We need the top housing of a window robot, 50,000 a year. Origin: fan axis; heights from the pane; cord toward +x.
- Lower shell: meets you at z = 23 on a round-ended 290 x 140 outline (ends centred at x = ±75). Its lip, 68.7 radius, rises 2 inside. Screws 2.9 x 9.5 come up at z = 30: (±116, ±41), (40, 58), (-40, -58).
- Fan: 75 across to z = 71, four ears at 45 degrees 98 across below z = 63, its motor 36 across to z = 107.
- Exhaust ring: bore 70.7, seated at z = 90, keyed at +x.
- Cowl: bears at z = 101 on four points 26 from the axis, at 45 degrees, screwed from below. It brings 150 N down at (80, 22) or 70 N up at (75, 24).
- Deck, crown z = 68: window 37 x 60 x 1.2 at x = -101 to -64, lamp board beneath, its top at z = 58.9, held by 2.2 x 6.5 screws from below at (-89, 17) and (-75, -17), with three lamps at x = -90.5, 11 apart, and a receiver at x = -78 that looks out through 16 x 18; snap-in grille 18 x 44 at x = 91.
- Cord grommet: 6 mm hole at z = 23. Rope niche: 12 wide to z = 28.5, 22 degrees round the +x end.

One piece has to cover the works and carry the cowl's hand loads, so I mould it in PC-ABS, which is tough and takes paint. Walls are 2 mm. Skirt, sloping band and tower all narrow upward, so the outside leaves the mould in one straight pull.

The tower tapers from 44 mm radius at the deck to 40 mm at z = 90, clear of the fan. Its top is open to 29.5 mm radius for exhaust. Four posts stand on lugs at that edge and rise 11 mm to the cowl. Their screw wells are cored from below, so no screw shows. Two 1.4 mm gussets under each post lead the handle's load into the tower wall.

A spigot 1.5 mm high centres the exhaust ring, and a 3 mm key stops it turning. At the seam a rebate takes the lower lip with 0.15 mm play. Window and grille sit in recesses, with separate holes for each lamp and the receiver.

The model, in CadQuery:

```python
"""Upper shell."""

import math
import cadquery as cq

DISC_X = 75  # centre of each round end, from the fan's axis
SHELL_R, WALL = 70, 2
FLOOR_Z, SEAM_Z, LEDGE_Z, DECK_Z, CROWN_Z = 15, 23, 36, 63, 68  # heights
SLOPE_R, DECK_R = 62.5, 49  # foot and top of the sloping band
SKIRT_DRAFT = 2
LIP_R = 68.7
LIP_H = 2
LIP_PLAY = 0.15
SHELL_SCREWS = [(116, 41), (40, 58), (-116, 41), (-116, -41), (-40, -58), (116, -41)]
SHELL_BOSS_Z = 30  # where the shells' bosses meet
TOWER_FOOT_R, TOWER_TOP_R, TOWER_Z, TOWER_MOUTH_R = 44, 40, 90, 29.5
POST_R = 26  # four posts carry the cowl
POST_ANGLES = (45, 135, 225, 315)
POST_SPOTS = [(POST_R * math.cos(math.radians(a)), POST_R * math.sin(math.radians(a))) for a in POST_ANGLES]
COWL_Z = 101
GUSSET_T, GUSSET_Y, GUSSET_DEPTH = 1.4, 4.3, (3, 12)  # two under each post
RING_LOW = (35.3, 37.6, 93.5)
WINDOW_CIRCLES, WINDOW_HOLLOW, WINDOW_T = [(-68.2, 25.9, 4), (-71, 0, 29.8), (-68.2, -25.9, 4)], 125, 1.2
LAMP_X, LAMP_PITCH, LAMP_D = -90.5, 11, 4
LAMP_SPOTS = [(LAMP_X, k * LAMP_PITCH) for k in (1, 0, -1)]
RECEIVER_X, RECEIVER_FIELD = -78, (16, 18)
GRILLE_X, GRILLE_SIZE, GRILLE_HOLE = 91, (18, 44), (14.5, 40)
GRILLE_SINK = 1
GRILLE_CATCH_Z = 58
GRILLE_LEG_W = 5
CORD_HOLE = 6
EYE_ANGLE = 22
NICHE_W = 12
NICHE_MOUTH_Z = 28.5
BIG, SMALL = (2.9, 9.5, 5.5, 2.4, 2.3, 3.3, 6), (2.2, 6.5, 4.2, 1.8, 1.75, 2.6, 4.6)
BIG_PILOT, BIG_CLEAR, BIG_BOSS = BIG[4:]
SMALL_L, SMALL_PILOT, SMALL_BOSS = SMALL[1], SMALL[4], SMALL[6]
WELL_D, WELL_WALL = 6.6, 1.6  # counterbore for a large screw's head
LAMP_BOARD_AT = (-82, 0, 57.7)
SMALL_BOARD_T = 1.2
LAMP_BOARD_HOLES = [(-7, 17), (7, -17)]


def slope(degrees):
    return math.tan(math.radians(degrees))


def on_board(at, spots):
    return [(at[0] + x, at[1] + y) for x, y in spots]


def pegs(spots, d, root, tip, draft=0.6):
    """Round bosses or cored holes: diameter d at height root, narrowing by the draft toward height tip."""
    length, along = abs(tip - root), cq.Vector(0, 0, tip - root)
    solids = []
    for x, y in spots:
        foot = cq.Vector(x, y, root)
        if draft:
            solids.append(cq.Solid.makeCone(d / 2, d / 2 - length * slope(draft), length, foot, along))
        else:
            solids.append(cq.Solid.makeCylinder(d / 2, length, foot, along))
    return cq.Workplane(obj=cq.Compound.makeCompound(solids))


def drafted(outline, root, tip, draft=0):
    """A prism on a flat outline, full size at height root and narrowing toward height tip."""
    return cq.Workplane("XY", origin=(0, 0, root)).placeSketch(outline).extrude(tip - root, taper=draft)


def centred(x, y, size, radius=0.0, grow=0.0):
    """A rectangle about its centre, with round corners."""
    outline = cq.Sketch().push([(x, y)]).rect(size[0] + 2 * grow, size[1] + 2 * grow).reset()
    return outline.vertices().fillet(radius + grow).reset() if radius else outline


def belt(circles, grow=0.0, hollow=None):
    """The outline of a belt round circles (x, y, r), listed anticlockwise; hollow: the radius to which its closing side curves in."""
    circles = [(cq.Vector(x, y, 0), r + grow) for x, y, r in circles]

    def rim(circle, angle):
        return circle[0] + cq.Vector(math.cos(angle), math.sin(angle), 0) * circle[1]

    sides = []
    for a, b in zip(circles, circles[1:] + circles[:1]):
        span = b[0] - a[0]
        normal = math.atan2(span.y, span.x) - math.acos((a[1] - b[1]) / span.Length)
        if hollow and a is circles[-1]:
            reach = hollow - grow + a[1]
            lean = math.asin(span.Length / 2 / reach)
            middle = rim(((a[0] + b[0]) * 0.5, reach * math.cos(lean) - hollow + grow), normal)
            side = cq.Edge.makeThreePointArc(rim(a, normal + lean), middle, rim(b, normal - lean))
            sides.append((normal + lean, normal - lean, side))
        else:
            sides.append((normal, normal, cq.Edge.makeLine(rim(a, normal), rim(b, normal))))
    edges = []
    for circle, before, after in zip(circles, sides[-1:] + sides[:-1], sides):
        sweep = (after[0] - before[1]) % math.tau
        edges += [cq.Edge.makeThreePointArc(*(rim(circle, before[1] + k * sweep) for k in (0, 0.5, 1))), after[2]]
    return cq.Sketch().face(cq.Wire.assembleEdges(edges))


def turned(points):
    """A solid of revolution about z, from the corners (radius, height) of its section."""
    return cq.Workplane("XZ").polyline(points).close().revolve(360, (0, 0, 0), (0, 1, 0))


def oval(outline):
    """A section in the YZ plane, run along the straight sides and turned round both ends."""
    section = cq.Sketch().face(outline)
    half = cq.Sketch().face(outline).push([(100, 0)]).rect(200, 400, mode="i").reset()
    plane = cq.Workplane("YZ", origin=(-DISC_X, 0, 0))
    end = plane.placeSketch(half).revolve(180, (0, 0, 0), (0, 1, 0), combine=False)
    middle = plane.placeSketch(section).extrude(2 * DISC_X, combine=False)
    return middle.union(end).union(end.rotate((0, 0, 0), (0, 0, 1), 180))


def with_mirror(points):
    return points + [(-r, z) for r, z in reversed(points)]


def corners_at(outline, *spots):
    return [v for v in outline.Vertices() if any(math.hypot(abs(v.X) - r, v.Y - z) < 0.01 for r, z in spots)]


def shell_body(inset=0.0):
    """The upper shell's outer shape, or a parallel one further in; it runs on below the seam."""
    def skirt_r(z):
        return SHELL_R - (z - SEAM_Z) * slope(SKIRT_DRAFT)

    deck, foot, shoulder = (DECK_R, DECK_Z), (SLOPE_R, LEDGE_Z), (skirt_r(LEDGE_Z), LEDGE_Z)
    outline = (
        cq.Workplane("XY")
        .polyline(with_mirror([deck, foot, shoulder, (skirt_r(FLOOR_Z), FLOOR_Z)])[::-1])
        .threePointArc((0, CROWN_Z), (-DECK_R, DECK_Z))
        .close()
        .val()
    )
    outline = outline.fillet2D(3.5, corners_at(outline, deck, shoulder))
    outline = outline.fillet2D(2, corners_at(outline, foot))
    if inset:
        outline = outline.offset2D(-inset)[0]
    return oval(outline)


def tower_body(inset=0.0):
    lean, root, top = (TOWER_FOOT_R - TOWER_TOP_R) / (TOWER_Z - DECK_Z), DECK_Z - 6, TOWER_Z - inset

    def radius(z):
        return TOWER_FOOT_R - inset - (z - DECK_Z) * lean

    tower = turned([(0, root), (radius(root), root), (radius(top), top), (0, top)])
    return tower.faces(">Z").edges().fillet(2.6 - inset)


def deck_layer(outline, outer, inner):
    """What lies within an outline between two depths under the deck's face; outer None: from above the deck."""
    prism = drafted(outline, DECK_Z - 5, CROWN_Z + 2)
    if outer is not None:
        prism = prism.intersect(shell_body(outer))
    return prism.cut(shell_body(inner))


def window_outline(grow=0.0):
    return belt(WINDOW_CIRCLES, grow, WINDOW_HOLLOW)


def post_gusset(side):
    """It carries a post's load into the tower's wall."""
    ledge, (nose, heel) = TOWER_Z - WALL + 0.5, GUSSET_DEPTH
    return (
        cq.Workplane("XZ")
        .polyline([(POST_R - 2.5, ledge), (POST_R - 2.3, ledge - nose), (TOWER_TOP_R, ledge - heel), (TOWER_TOP_R - 1.5, ledge)])
        .close()
        .extrude(WELL_D, both=True)
        .intersect(drafted(centred(POST_R, side * GUSSET_Y, (2 * POST_R, GUSSET_T)), ledge, ledge - heel, 0.6))
    )


def rope_notch():
    """The niche's mouth in the upper shell's skirt."""
    return (
        cq.Workplane("YZ", origin=(SHELL_R - 4, 0, 0))
        .polyline(with_mirror([(NICHE_W / 2 + 0.1, SEAM_Z - 1), (NICHE_W / 2 - 0.3, NICHE_MOUTH_Z)]))
        .close()
        .extrude(8)
        .edges("|X and >Z")
        .fillet(2.5)
        .rotate((0, 0, 0), (0, 0, 1), EYE_ANGLE)
        .translate((DISC_X, 0, 0))
    )


def cord_notch(length=8):
    return cq.Workplane("YZ", origin=(DISC_X + SHELL_R - 4, 0, SEAM_Z)).circle(CORD_HOLE / 2).extrude(length)


lamp_bosses, board_top = on_board(LAMP_BOARD_AT, LAMP_BOARD_HOLES), LAMP_BOARD_AT[2] + SMALL_BOARD_T

# bosses and catches under the deck
hung = pegs(SHELL_SCREWS, BIG_BOSS + 0.4, DECK_Z - 8, SHELL_BOSS_Z)
hung = hung.union(pegs(lamp_bosses, SMALL_BOSS + 0.2, CROWN_Z, board_top))
for side in (1, -1):
    catch = centred(GRILLE_X, side * (GRILLE_HOLE[1] / 2 + 0.7), (GRILLE_LEG_W + 3, 1.4))
    hung = hung.union(drafted(catch, CROWN_Z, GRILLE_CATCH_Z, 0.6))
hung = hung.intersect(shell_body(1.5))

shell = (
    shell_body()
    .union(tower_body())
    .edges(cq.selectors.BoxSelector((-45, -45, DECK_Z - 1), (45, 45, CROWN_Z + 1)))
    .fillet(1.5)
    .cut(shell_body(WALL))
    .cut(tower_body(WALL))
    .cut(cq.Workplane("XY").box(400, 200, SEAM_Z, centered=(True, True, False)))
)
lip_r = LIP_R + LIP_PLAY
lip_outline = belt([(DISC_X, 0, lip_r), (-DISC_X, 0, lip_r)])
shell = shell.cut(drafted(lip_outline, SEAM_Z, SEAM_Z + LIP_H + 0.2, 1))  # rebate for the lower shell's lip
shell = shell.union(hung)
shell = shell.cut(pegs(SHELL_SCREWS, BIG_PILOT, SHELL_BOSS_Z, SHELL_BOSS_Z + 9, 0))

# Window seat, with a hole for each lamp and for the receiver
shell = (
    shell.union(deck_layer(window_outline(1.6), 1.5, WALL + 0.6))
    .cut(deck_layer(window_outline(0.15), None, WINDOW_T))
    .cut(pegs(LAMP_SPOTS, LAMP_D, DECK_Z, CROWN_Z, 0))
    .cut(drafted(centred(RECEIVER_X, 0, RECEIVER_FIELD, 1), DECK_Z, CROWN_Z))
    .cut(pegs(lamp_bosses, SMALL_PILOT, board_top, LAMP_BOARD_AT[2] + SMALL_L + 0.55, 0))
)

# Grille seat
shell = shell.cut(deck_layer(centred(GRILLE_X, 0, GRILLE_SIZE, 2, 0.15), None, GRILLE_SINK))
shell = shell.cut(drafted(centred(GRILLE_X, 0, GRILLE_HOLE, 1), DECK_Z, CROWN_Z))

# Room for the gate marks of window and grille
for x, sink in ((WINDOW_CIRCLES[1][0] - WINDOW_CIRCLES[1][2], WINDOW_T), (GRILLE_X + GRILLE_SIZE[0] / 2, GRILLE_SINK)):
    shell = shell.cut(deck_layer(centred(x, 0, (1.2, 3)), None, sink))

# Top of the tower: air way, spigot and key for the exhaust ring, posts for the cowl
shell = shell.cut(pegs([(0, 0)], 2 * TOWER_MOUTH_R, TOWER_Z + 1, TOWER_Z - 3, 0))
spigot = RING_LOW[0] - 0.2
shell = shell.union(
    turned([(spigot - 1.4, TOWER_Z), (spigot, TOWER_Z), (spigot, TOWER_Z + 1), (spigot - 0.4, TOWER_Z + 1.5), (spigot - 1.4, TOWER_Z + 1.5)])
)
shell = shell.union(
    cq.Workplane("XY", origin=(spigot - 1, 0, TOWER_Z))
    .box(RING_LOW[1] - 0.4 - (spigot - 1), 3, 1.2, centered=(False, True, False))
)
lug_w = WELL_D + 2 * WELL_WALL + 1.6
shell = shell.union(
    cq.Workplane("XY", origin=(0, 0, TOWER_Z - WALL))
    .polarArray(1.1 * POST_R, 45, 360, len(POST_SPOTS))
    .slot2D(0.2 * POST_R + lug_w, lug_w)
    .extrude(WALL)
)
gussets = post_gusset(1).union(post_gusset(-1))
for angle in POST_ANGLES:
    shell = shell.union(gussets.rotate((0, 0, 0), (0, 0, 1), angle))
shell = (
    shell.union(pegs(POST_SPOTS, WELL_D + 2 * WELL_WALL, TOWER_Z, COWL_Z, 1))
    .cut(pegs(POST_SPOTS, WELL_D, TOWER_Z - WALL, COWL_Z - WALL, 1))
    .cut(pegs(POST_SPOTS, BIG_CLEAR, COWL_Z - WALL, COWL_Z, 0))
)
shell = shell.cut(cord_notch()).cut(rope_notch())

result = shell
```
